- Conducting cage of a two-pole induction rotor, 550 W at about 2,850 rpm. It carries the induced current along the rotor and round its ends.
- Rotor core: 75 mm long, 61.4 mm across. Its 18 closed slots have 39 mm² each, lie between 20.8 and 29.8 mm radius, and twist 15° from end to end. The cage must fill them.
- Shaft beside the core: up to 23.5 mm diameter.
- Stator coil ends surround both ends of the cage, 63.6 mm across inside.
- A fixed bearing housing, about 48 mm across, starts 9 mm behind the core.
- The finished rotor is balanced by taking metal off the cage.
- Our foundry pours casting alloys only, no pure metals.
- 20,000 a year.

Pure aluminium is the usual choice for its conductivity, but the foundry cannot pour it. A356 conducts at about 40% IACS and casts well, so the section has to make up for it. It is poured into the hot core standing in a steel die, which makes bars and rings one piece with no joints to heat up.

With two poles and 18 bars, a ring carries 1 / (2 × sin 10°) = 2.9 times the current of one bar. Equal current density needs 2.9 × 39 = 113 mm²; the rings have 125 mm². They are 7.5 mm high and run from 13 to 30 mm radius. That covers the slot ends and leaves 1.8 mm to the coils and 1.5 mm to the bearing housing.

Nine pips, 4 mm high, stand on each ring for balancing. Clipping one off removes about 0.1 g at 27 mm radius. They sit outside the bearing housing's diameter, since they reach past its front edge. Rings and pips taper so that they leave the die.

The part in CadQuery (millimetres):

```python
"""Rotor cage."""

import cadquery as cq

CORE_L = 75
STATOR_BORE = 62
BARS = 18
CAGE_RING = 7.5
SKEW = 15


def rotor_bars():
    bar = (  # pear-shaped, between teeth of even width
        cq.Workplane("XY")
        .moveTo(STATOR_BORE / 2 - 4, -2.8)
        .threePointArc((STATOR_BORE / 2 - 4 + 2.8, 0), (STATOR_BORE / 2 - 4, 2.8))
        .lineTo(STATOR_BORE / 2 - 8.2, 2)
        .threePointArc((STATOR_BORE / 2 - 8.2 - 2, 0), (STATOR_BORE / 2 - 8.2, -2))
        .close()
        .twistExtrude(CORE_L, SKEW)
        .val()
    )
    return cq.Workplane("XY").polarArray(0, 0, 360, BARS).eachpoint(lambda loc: bar.moved(loc))


def cage_rings():
    r = STATOR_BORE / 2 - 1
    ring = (
        cq.Workplane("XZ")
        .polyline([(13, 0), (r, 0), (r - 0.2, -CAGE_RING), (13.5, -CAGE_RING)])
        .close()
        .revolve(360, (0, 0), (0, 1))
    )
    pip = cq.Solid.makeCone(1.7, 2, 4)
    pips = (  # pips, clipped to balance the rotor
        cq.Workplane("XY", origin=(0, 0, -CAGE_RING - 4))
        .polarArray(r - 2.7, 0, 360, BARS // 2)
        .eachpoint(lambda loc: pip.moved(loc))
    )
    return ring.union(pips).mirror("XY", (0, 0, CORE_L / 2), union=True)


result = cage_rings().union(rotor_bars())
```
